- Job: floor, side walls and over-track shelves of a tracked carrier; holds running gear and electronics, keeps splashes out.
- Datum (mm): x leftward from centre plane, y rearward from turntable axis, z from ground. Sides alike unless signed.
- Running-gear plates lie on the walls' outer faces, x 210. M10 at y/z −409.5/282, −381.5/282, −159/256, −378/127, −205/127, 195/127, 402/127.
- 33.7 tubes, wall to wall: −315/138, 295/138.
- Shaft housing, 62: 538/208; four M8 on 82 circle, at 45 degrees.
- Track guides, M8: −5/294, 85/294.
- Floor, top z 112: M6 at x/y 142/−75, 142/124.
- Shelves, top z 362, y −545 to 678, out to side panels at x 395: M6 at 227/458, 227/587; M4 clinch nuts at ±231/−383, ±231/−297, +231/−498, +231/−442.
- Nose plate: y/z −470/112, −583/202, −655/322; above it the lamp panel, at y −655. Ahead of the shelves the walls end at z 358, where the lamp walls stand on them. Stern plate: 600/112, 678/190, 678/362.
- Load: 1,300 N up per bogie, 105 outside the wall; ribs inside take the tensioners' pull.
- 20 yearly.

The tub has to be tight, weldable to its end plates and accurate at many holes. I make it from 2 mm S235 sheet: one laser-cut blank of about 1.3 × 1.3 m, folded along four long edges. Floor, walls and shelves then have no seams between them, and only the outline and the tubes need tight welds. All holes are cut in the flat.

The walls stand 416 mm apart inside, which puts their outer faces at 210 mm for the running-gear plates. Their ends follow the nose and stern lines, so the end plates close them edge to edge.

A bogie's leverage of 1,300 N × 105 mm stays in the tube that runs through both walls. With one side loaded, the near wall bears on the tube with 1,300 × 524 / 418 = 1,630 N, or 24 MPa over 33.7 × 2 mm. The tube's holes are 34.1 mm, which leaves 0.4 mm to slide it through before welding. Screw holes have normal clearance: 11 mm for M10, 9 mm for M8. The clinch nuts' holes are 5.4 mm.

The part in CadQuery (millimetres):

```python
"""Tub."""

import math
import cadquery as cq


def sin(degrees):
    return math.sin(math.radians(degrees))


def cos(degrees):
    return math.cos(math.radians(degrees))


def around(circle, count, start=0):
    """Points of a bolt circle."""
    return [(circle / 2 * cos(start + 360 * k / count), circle / 2 * sin(start + 360 * k / count)) for k in range(count)]


def both(*half):
    """Points on the +x side, then their mirror images in reverse order."""
    return [*half, *[(-p[0], *p[1:]) for p in reversed(half) if p[0]]]


SIDES = (1, -1)  # left, right
CLEAR = {3: 3.4, 4: 4.5, 5: 5.5, 6: 6.6, 8: 9, 10: 11, 12: 13}  # ISO 273 clearance holes
SKIN = 2
REAR_Y = 678
NOSE_Y = -655
HULL_X = 398
WAIST_Z = 372
HEM_X = 386
HEM_Z = 322
TUB_X, FLOOR_Z = 208, 112
TUB_OUT = TUB_X + SKIN
PLATE_T = 5  # the side plates
PLATE_OUT = TUB_OUT + PLATE_T
FLOOR_FRONT, FLOOR_REAR, STERN_Z = -470, 600, 190
SPONSON_Z, SPONSON_FRONT = 362, -545
CHIN_Y = -583
CHIN_Z = 202


def skirt_x(z):
    return HEM_X + (HULL_X - HEM_X) * (z - HEM_Z) / (WAIST_Z - HEM_Z)


IDLER_Y, IDLER_Z, IDLER_D = -505, 232, 150
SPROCKET_Y, SPROCKET_Z = 538, 208
BOGIE_Y = (-315, 295)
BOGIE_Z = 138
PIVOTS = [(y, BOGIE_Z) for y in BOGIE_Y]
CROSS_HOLE = 34.1
ABUT_FRONT = 112.5
ABUT_T = 6
WALL_RIB_Y = IDLER_Y + ABUT_FRONT - ABUT_T / 2
RIB_BOLT_PITCH, RIB_BOLT_Z, POST_BOLT = 28, 282, (-159, 256)
FOOT_BOLT_Y, FOOT_BOLT_Z = (-378, -205, 195, 402), FLOOR_Z + 15  # under the bogies' stops, where the floor's fold stiffens the wall
PLATE_BOLTS = sorted([*[(WALL_RIB_Y + s * RIB_BOLT_PITCH / 2, RIB_BOLT_Z) for s in SIDES], POST_BOLT, *[(y, FOOT_BOLT_Z) for y in FOOT_BOLT_Y]])
GUIDE_Y = 40
GUIDE_H = 25
GUIDE_BOLT = 45
GUIDE_Z = IDLER_Z + IDLER_D / 2 - GUIDE_H / 2 - 0.5
HOUSING_PILOT = 62
HOUSING_SCREWS = around(82, 4, 45)
CLINCH_HOLE = {4: 5.4, 6: 8.7}
POWER_FEET = both((142, -75), (142, 124))
CONTROL_FEET = both((227, 458), (227, 587))
UNITS = {  # fixing ears, places
    "fuse": ([(0, -43), (0, 43)], [(231, -340)]),
    "charge fuse": ([(0, -28), (0, 28)], [(231, -470)]),
    "junction": ([(0, -43), (0, 43)], [(-231, -340)]),
}


def ears(*units):
    """Where the units' screws stand."""
    return [(x + u, y + v) for name in units for x, y in UNITS[name][1] for u, v in UNITS[name][0]]


SPONSON_EARS = ears("junction", "fuse", "charge fuse")


def across(points, d):
    """Pins through both tub walls."""
    return cq.Workplane("YZ").pushPoints(points).circle(d / 2).extrude(PLATE_OUT, both=True)


def through(points, d, z):
    """Pins through one plate."""
    return cq.Workplane("XY", origin=(0, 0, z)).pushPoints(points).circle(d / 2).extrude(15, both=True)


# Bends have an inside radius of SKIN
INNER, OUTER = SKIN, 2 * SKIN
fold_x, fold_z = TUB_X - INNER, FLOOR_Z + INNER  # centre of the bend between floor and wall
eave_x, eave_z = TUB_X + OUTER, SPONSON_Z - OUTER  # centre of the bend between wall and sponson

wall = [(FLOOR_FRONT, FLOOR_Z), (FLOOR_REAR, FLOOR_Z), (REAR_Y, STERN_Z), (REAR_Y, SPONSON_Z), (NOSE_Y, SPONSON_Z), (NOSE_Y, HEM_Z), (CHIN_Y, CHIN_Z)]
rim = skirt_x(SPONSON_Z - SKIN)

# The floor's left half with its bend
floor = (
    cq.Workplane("XZ", origin=(0, FLOOR_FRONT, 0))
    .moveTo(0, FLOOR_Z - SKIN)
    .lineTo(fold_x, FLOOR_Z - SKIN)
    .threePointArc((fold_x + OUTER * cos(45), fold_z - OUTER * sin(45)), (TUB_OUT, fold_z))
    .lineTo(TUB_X, fold_z)
    .threePointArc((fold_x + INNER * cos(45), fold_z - INNER * sin(45)), (fold_x, FLOOR_Z))
    .lineTo(0, FLOOR_Z)
    .close()
    .extrude(FLOOR_FRONT - FLOOR_REAR)
)

# The flat of the wall, between the two bends
side = (
    cq.Workplane("YZ", origin=(TUB_X, 0, 0))
    .polyline(wall)
    .close()
    .extrude(SKIN)
    .intersect(
        cq.Workplane("XY", origin=(TUB_X, 0, fold_z))
        .box(100, 2000, eave_z - fold_z, centered=(True, True, False))
    )
)

# The sponson with its bend
sponson = (
    cq.Workplane("XZ", origin=(0, SPONSON_FRONT, 0))
    .moveTo(TUB_X, eave_z)
    .threePointArc((eave_x - OUTER * cos(45), eave_z + OUTER * sin(45)), (eave_x, SPONSON_Z))
    .lineTo(rim, SPONSON_Z)
    .lineTo(rim, SPONSON_Z - SKIN)
    .lineTo(eave_x, SPONSON_Z - SKIN)
    .threePointArc((eave_x - INNER * cos(45), eave_z + INNER * sin(45)), (TUB_OUT, eave_z))
    .close()
    .extrude(SPONSON_FRONT - REAR_Y)
)

tub = floor.union(side).union(sponson).mirror("YZ", union=True).clean()

# The holes that a tub wall and its side plate share
tub = (
    tub.cut(across(PLATE_BOLTS, CLEAR[10]))
    .cut(across(PIVOTS, CROSS_HOLE))
    .cut(across([(SPROCKET_Y, SPROCKET_Z)], HOUSING_PILOT + 0.4))
    .cut(across([(SPROCKET_Y + y, SPROCKET_Z + z) for y, z in HOUSING_SCREWS], CLEAR[8]))
)

tub = (
    tub.cut(across([(GUIDE_Y + s * GUIDE_BOLT, GUIDE_Z) for s in SIDES], CLEAR[8]))
    .cut(through(POWER_FEET, CLEAR[6], FLOOR_Z))
    .cut(through(CONTROL_FEET, CLEAR[6], SPONSON_Z))
    .cut(through(SPONSON_EARS, CLINCH_HOLE[4], SPONSON_Z))
)

result = tub
```
